- Closes the mouth of a stator slot, so that no wire can slip out or touch the iron.
- Datum: the motor's axis, with radii measured along the slot's middle.
- The slot is 4.2 wide at radius 32 and widens outward, each flank at 7.5° to the middle. Its mouth toward the bore is 2.2 wide.
- A liner, 0.3 thick, covers the flanks from radius 32 outward. It is 95 long in a 90 mm stack, 2.5 out at each end.
- Behind it lie 27 wires of 1.06 mm, class F (155 °C), fed from a 400 V drive. Resin fills the slot afterwards.
- It goes in endwise after the wires.
- 144,000 a year.

A flat strip would close the mouth but leave an open seam along each edge of the liner. This wedge is therefore a cap: a top across the slot and two legs that lie inside the liner. The legs reach to radius 35 and lap the liner by 3 mm, so a wire has no straight way to the iron.

The top is about 3.6 wide outside and bridges the 2.2 mouth with 0.7 mm on each side. The legs follow the flanks at 7.5°. The film is 0.3 mm thick, which leaves the room to the copper, and the length of 95 matches the liner's.

PET film is bought already folded and only cut to length, so 144,000 a year need no forming tool. PET sets the temperature limit here: the film is good for about 130 °C (class B), 25 °C less than the wire. The drive reads a thermistor on the coil heads and must be set to keep the winding below 130 °C.

The part in CadQuery (millimetres):

```python
"""Slot wedge."""

import math
import cadquery as cq

SHEETS = 180
SHEET_T = 0.5
STACK_L = SHEETS * SHEET_T
SLOTS = 24
TOOTH_W = 4.2
SLOT_TOP = 32
SLOT_ANGLE = 360 / SLOTS
LINER_T, LINER_OUT, WEDGE_LAP = 0.3, 2.5, 3             # the wedge is a cap that laps the liner on the inside
LINER_L = STACK_L + 2 * LINER_OUT


def tan(degrees):
    return math.tan(math.radians(degrees))


def slot_half(radius, inset=0):
    """Half the width of a slot between parallel teeth, at that distance from the axis."""
    return radius * tan(SLOT_ANGLE / 2) - (TOOTH_W / 2 + inset) / math.cos(math.radians(SLOT_ANGLE / 2))


def cap_shape(layers):
    """Corners of the wedge's outer face (1 layer inside the slot's flanks) or inner face (2), from the tip of one leg to the other's."""
    inset, top, tip = layers * LINER_T, SLOT_TOP + (layers - 1) * LINER_T, SLOT_TOP + WEDGE_LAP
    return [(tip, slot_half(tip, inset)), (top, slot_half(top, inset)), (top, -slot_half(top, inset)), (tip, -slot_half(tip, inset))]


wedge = (
    cq.Workplane("XY")
    .polyline(cap_shape(1) + cap_shape(2)[::-1])
    .close()
    .extrude(LINER_L / 2, both=True)
)
wedge = wedge.edges("|Z").edges(">>X[1]").fillet(LINER_T)       # inner corners
wedge = wedge.edges("|Z").edges("<X").fillet(2 * LINER_T)       # outer corners

result = wedge
```
